Design the spring that alone carries and guides one front wheel of a sidewalk robot.

All positions run forward from a vertical 8 mm dowel in the frame's clamp. The clamp grips from 24 mm behind to 24 mm ahead of the dowel, with M8 screws 10 mm to each side and 16 mm fore and aft. Ahead of it, its soles above and below curve away at a radius of 600 mm, the upper one as far as 102 mm and the lower one as far as 122 mm. At 148 mm a rubber buffer hangs 11 mm above the leaf. The axle is at 192 mm. The wheel's carrier grips from 206 to 236 mm, with two M8 screws at 221 mm, 10 mm to each side.

The wheel carries 164 N, 55 mm outboard of the centreline, and moves 30 mm up and down. Standing sag must stay under 8 mm. The tyre's side is 28 mm outboard. Expect kerb landings, salt and grit. Yearly need: 200.

A flat leaf can be both arm and spring, so nothing here needs a pivot. I cut it by laser from tempered spring-steel strip, 260 x 50 mm.

Thickness is caught between sag and stress. At 4 mm, 168 mm from clamp to axle gives 3EI/L³ = 35 N/mm, so 164 N sags it 4.7 mm, and twist adds about 1 mm at the wheel. At 3 mm it would sag 11 mm. Once the leaf lies on the curved soles, bending stays at E × t / 2R = 687 MPa; a 5 mm leaf would reach 858 MPa. That holds up to about 1,020 N at the wheel, where the leaf reaches the upper sole's end; with twist, the 4 mm leaf's combined stress is then about 790 MPa. The buffer, which the leaf meets at about 650 N, is by then squeezed only about 1.5 mm and spares the leaf little: harder landings bend it more sharply over the sole's end, and the stress rises.

The wheel's offset twists the leaf, so I use 50 mm of width, which leaves 3 mm to the tyre. The screw holes, 8.5 mm, lie inside the clamps, clear of the free length. The 8.2 mm dowel hole sets the position.

Cut edges start cracks, so they are ground and rounded, and the leaf is stress-relieved and shot-peened. Zinc flake and paint keep salt off. Fatigue life still needs a rig test, and so do landings above 1,020 N.

The model, in FreeCAD:

```python
"""Front leaf. The dowel's axis is at x = 0, y = -82; forward is -y, and the underside lies on z = 0."""

import FreeCAD as App
import Part
from FreeCAD import Vector

FRONT_Y = -274
LEAF_W = 50
LEAF_T = 4
CARRIER_END = 44
LEAF_SCREW_Y = 29
LEAF_SCREWS = [(x, LEAF_SCREW_Y) for x in (-10, 10)]
PLATE_L = 48
PLATE_SCREWS = [(x, y) for x in (-10, 10) for y in (-16, 16)]
DOWEL_D = 8
FRONT_CLAMP_Y = -82

y0, y1 = FRONT_Y - CARRIER_END, FRONT_CLAMP_Y + PLATE_L / 2

leaf = Part.makeBox(LEAF_W, y1 - y0, LEAF_T, Vector(-LEAF_W / 2, y0, 0))
corners = [e for e in leaf.Edges if e.BoundBox.ZLength > LEAF_T / 2]
leaf = leaf.makeFillet(4, corners)

screws = [(x, FRONT_Y - y) for x, y in LEAF_SCREWS]
screws += [(x, FRONT_CLAMP_Y + y) for x, y in PLATE_SCREWS]
holes = [Part.makeCylinder(8.5 / 2, LEAF_T, Vector(x, y, 0)) for x, y in screws]
holes.append(Part.makeCylinder((DOWEL_D + 0.2) / 2, LEAF_T, Vector(0, FRONT_CLAMP_Y, 0)))

result = leaf.cut(holes)
Part.show(result)
```
